- Holds the fixed end of a cable hose where it crosses from a robot's shoulder to its swinging upper arm.
- Datum: the shoulder's machined wall face, at the point under the hose clamp's centre. x runs across the hose.
- Clamp: 56 mm across the hose, 32 mm along it, with two M5 screws 44 mm apart in x. Its seat must be 72 mm above the wall, level with the arm's outer face.
- Wall: two M6 threads at x 53, 20 mm apart along the hose.
- Load: 50 N in any direction at the hose's middle, 27 mm above the clamp's seat, reversing with each swing.
- The bracket must come off with the clamp still on it.
- Oil mist. 600 pieces a year.

A seat 72 mm up and wall screws off to one side call for a Z: a foot, an upright web and a top plate that turns the other way. The foot's screws then lie outside the top plate, and a key reaches them with the clamp in place.

The part is 5 mm S235, 40 mm wide. The hose's middle is √(53² + 99²) = 112 mm from the screw line, so the worst pull bends the foot there with 50 N × 112 mm = 5,600 N mm. Across the two 6.6 mm screw holes the section is 26.8 × 5²/6 = 112 mm³, so the stress is about 50 MPa, low enough for a load that reverses.

The web stands 33 mm from the clamp's middle, 5 mm clear of the clamp's side. The M5 threads are cut straight into the 5 mm plate, so no loose nuts are needed behind it. Two bends and a laser-cut blank make the shape without tooling. Zinc plating handles the mist.

The model, in build123d:

```python
"""Hose bracket."""

import math
from dataclasses import dataclass
from build123d import *

HOSE_CLAMP = (32, 56, 47)
HOSE_CLAMP_PITCH = 44
BRACKET_T = 5
BRACKET_W = 40
BRACKET_FOOT, BRACKET_SCREWS = 30, (20, 20)             # from the web's front: the foot's end and its screws; their pitch
BOSS_Y = (-4, 102)
ARM_Y = (132, 174)


def facing(way, origin=(0, 0, 0)):
    """A plane that looks along an axis. Its x is X, or Z on a plane that looks along X."""
    normal = Vector(*[(way[1] == axis) * (1 if way[0] == "+" else -1) for axis in "XYZ"])
    return Plane(origin, (0, 0, 1) if way[1] == "X" else (1, 0, 0), normal)


def side(y, x=0, z=0):
    """A side view at y: its coordinates are x and z, and it looks along -Y."""
    return facing("-Y", (x, y, z))


def back(plane, offset=0):
    """The plane, moved along its normal and looking the other way."""
    return Plane(plane.offset(offset).origin, plane.x_dir, -plane.z_dir)


def shifted(plane, x, y=0):
    return Plane(plane.from_local_coords((x, y, 0)), plane.x_dir, plane.z_dir)


def corners(points):
    """For each corner (x, y, size): where it begins, its middle if it is round, and where it ends.
    A positive size is a radius, a negative one a chamfer."""
    for before, (x, y, *size), after in zip(points[-1:] + points[:-1], points, points[1:] + points[:1]):
        at, size = Vector(x, y), size[0] if size else 0
        a, b = (Vector(*before[:2]) - at).normalized(), (Vector(*after[:2]) - at).normalized()
        half = math.radians(a.get_angle(b)) / 2
        leg = size / math.tan(half) if size > 0 else -size
        middle = at + (a + b).normalized() * (size / math.sin(half) - size) if size > 0 else None
        yield at + a * leg, middle, at + b * leg


def outline(points, plane=Plane.XY):
    """A face through the points, with their corners rounded or chamfered."""
    if sum(p[0] * q[1] - q[0] * p[1] for p, q in zip(points, points[1:] + points[:1])) < 0:
        points = points[::-1]
    turns, edges = list(corners(points)), []
    for (start, middle, end), (following, _, _) in zip(turns, turns[1:] + turns[:1]):
        if middle is not None:
            edges.append(Edge.make_three_point_arc(start, middle, end))
        elif (end - start).length > 1e-6:
            edges.append(Edge.make_line(start, end))
        if (following - end).length > 1e-6:
            edges.append(Edge.make_line(end, following))
    return plane * Face(Wire(edges))


def prism(points, plane, height, draft=0, mode=Mode.ADD):
    """Extrudes an outline from the plane, either way; draft narrows it as it goes."""
    if height < 0:
        points, plane = [(x, -y, *size) for x, y, *size in points], back(plane)
    return extrude(outline(points, plane), abs(height), plane.z_dir, taper=draft, mode=mode)


def turned(profile, plane=Plane.XY, mode=Mode.ADD):
    """Revolves (radius, height) points about the plane's normal."""
    section = outline(profile, Plane(plane.origin, plane.x_dir, -plane.y_dir))
    return revolve(section, Axis(plane.origin, plane.z_dir), mode=mode)


PITCH = {3: 0.5, 4: 0.7, 5: 0.8, 6: 1, 8: 1.25, 10: 1.5, 12: 1.75}
TAP_DRILL = {3: 2.5, 4: 3.3, 5: 4.2, 6: 5, 8: 6.8, 10: 8.5, 12: 10.2}
CLEAR = {3: 3.4, 4: 4.5, 5: 5.5, 6: 6.6, 8: 9, 10: 11, 12: 13.5}
POINT = 0.3     # height of a drill's point, in diameters


@dataclass
class Holes:
    """Holes into a face. kind: drill, tap, ream or sink (flat-bottomed); over: metal above the face; cone: a countersink's diameter."""
    name: str
    face: Plane
    spots: list
    kind: str
    d: float
    depth: float
    through: bool = False
    over: float = 0
    cone: float = 0

    @property
    def drill(self):
        return {"tap": TAP_DRILL.get(self.d), "ream": round(self.d) - 0.2}.get(self.kind, self.d)

    @property
    def drilled(self):
        """How deep the drill's full diameter goes."""
        beyond = {"tap": 2 * PITCH.get(self.d, 0), "ream": 1}.get(self.kind, 0)
        return self.depth + (0 if self.through else beyond)

    def shapes(self):
        r, core = self.d / 2, self.drill / 2
        mouth = [(self.cone / 2, 0), (r, r - self.cone / 2)] if self.cone else [(r, self.over)]
        profile = [(0, self.over), *mouth, (r, -self.depth)]
        if self.drilled > self.depth:
            profile += [(r, -self.drilled) if self.kind == "ream" else (core, -self.depth), (core, -self.drilled)]
        point = 0 if self.through or self.kind == "sink" else POINT * self.drill
        hole = turned(profile + [(0, -self.drilled - point)], mode=Mode.PRIVATE)
        return [hole.moved(place) for place in self.places()]

    def places(self, lift=0):
        return [shifted(self.face, *spot).offset(lift).location for spot in self.spots]


def machine(cuts):
    add([shape for cut in cuts for shape in cut.shapes()], mode=Mode.SUBTRACT)


def tapped(name, face, spots, m, depth, through=False, over=0):
    return Holes(name, face, spots, "tap", m, depth, through, over)


def clearance(name, face, spots, m, depth):
    return Holes(name, face, spots, "drill", CLEAR[m], depth, True)


def clamp_holes(face, depth):
    return tapped("hose clamp", face, [(0, -HOSE_CLAMP_PITCH / 2), (0, HOSE_CLAMP_PITCH / 2)], 5, depth, True)


BRACKET_WEB = HOSE_CLAMP[1] / 2 + BRACKET_T
BRACKET_SPOTS = [(BRACKET_WEB + BRACKET_SCREWS[0], hand * BRACKET_SCREWS[1] / 2) for hand in (1, -1)]
BRACKET_H = ARM_Y[1] - BOSS_Y[1]
BRACKET_FOOT_HOLES = clearance("screws", Plane.XY.offset(BRACKET_T), BRACKET_SPOTS, 6, BRACKET_T)
BRACKET_CLAMP = clamp_holes(Plane((0, 0, BRACKET_H), (0, -1, 0), (0, 0, 1)), BRACKET_T)

t, h, web, tip, toe = BRACKET_T, BRACKET_H, BRACKET_WEB, -BRACKET_WEB, BRACKET_WEB + BRACKET_FOOT
with BuildPart() as bracket:
    prism([(toe, 0), (toe, t), (web + t, t, t), (web + t, h, 2 * t), (tip, h), (tip, h - t), (web, h - t, t), (web, 0, 2 * t)], side(BRACKET_W / 2), BRACKET_W)
    machine([BRACKET_FOOT_HOLES, BRACKET_CLAMP])

result = bracket.part
```
